Screws that lie badly on a feeder's rail are blown onto a steel chute and must slide back into the hopper by themselves. The chute needs a lining.

The datum is the chute's upper left corner; x runs right along the upper edge, y down the slope.
- The chute falls at 32°. Its upper edge lies beside a vibrating rail, which the lining mustn't touch.
- M4 x 16 steel screws, 2.2 g each, land between x = 0 and 116.
- A vertical wall, lined likewise, guides them. It crosses the chute from x = 120, y = 15 to x = 0, y = 178, at 49° to the upper edge in plan.
- At x = 0 the chute is bent down, with an outside radius of 3 mm, against a side plate 6 mm thick. From y = 116 on, the plate's edge is flush with the chute; the hopper lies beyond it.
- Dry, 4,000 hours a year.
- 300 a year.

The slowest place decides the material. Where the chute meets the guiding wall, the valley falls at only atan(tan 32° x sin 49°) = 25°. A screw there presses on both faces, with 1.3 times its weight in all, so it slides only if friction stays below sin 25° / 1.3 = 0.33. Dry steel on steel can exceed that. Steel on UHMW polyethylene has about 0.15.

The liner is laser cut from 1 mm self-adhesive sheet, so a worn one can be replaced. It starts flush with the chute's upper edge and doesn't reach toward the rail. It is 120 mm wide from the side plate, which covers the 116 mm where screws land, and its slanted edge follows the wall.

At the lower left, a tongue 6 mm wide runs on across the side plate's edge, from 119 mm down the slope to the wall. It bridges the groove that the chute's bend leaves beside the plate, where a slow screw could stop just before the hopper.

CAD program (CadQuery, mm):

```python
"""Chute liner. Runs on over the chute's bend and the side plate's edge, to the hopper.

The origin lies 1 mm up the slope from the chute's upper left corner; y points up the slope and z out of the chute.
The cheek is the side plate, the wing the guiding wall.
"""

import math
import cadquery as cq

SIDE_T = 6
CHEEK_KNEE = -63
CHEEK_R = 10
WING_Y = -118
WING_ANGLE = 49
WING_L = 183
CHUTE_Y = 34
CHUTE_SLOPE = 32
CHUTE_GAP = 1  # its upper edge keeps off the shaking rail
LINER_T = 1  # the valley of chute and wing runs at a friction under 0.33; steel on the liners has about 0.15


def cos(degrees):
    return math.cos(math.radians(degrees))


def tan(degrees):
    return math.tan(math.radians(degrees))


def down_slope(y):
    return (y - CHUTE_Y) / cos(CHUTE_SLOPE) + LINER_T * tan(CHUTE_SLOPE)


end, knee = WING_L * cos(WING_ANGLE), down_slope(CHEEK_KNEE - CHEEK_R / 2)
at_wing = [(x, down_slope(WING_Y + x * tan(WING_ANGLE))) for x in (-SIDE_T, end)]
liner = (
    cq.Workplane("XY")
    .polyline([*at_wing, (end, -CHUTE_GAP), (0, -CHUTE_GAP), (0, knee), (-SIDE_T, knee)])
    .close()
    .extrude(LINER_T)
)

result = liner
```
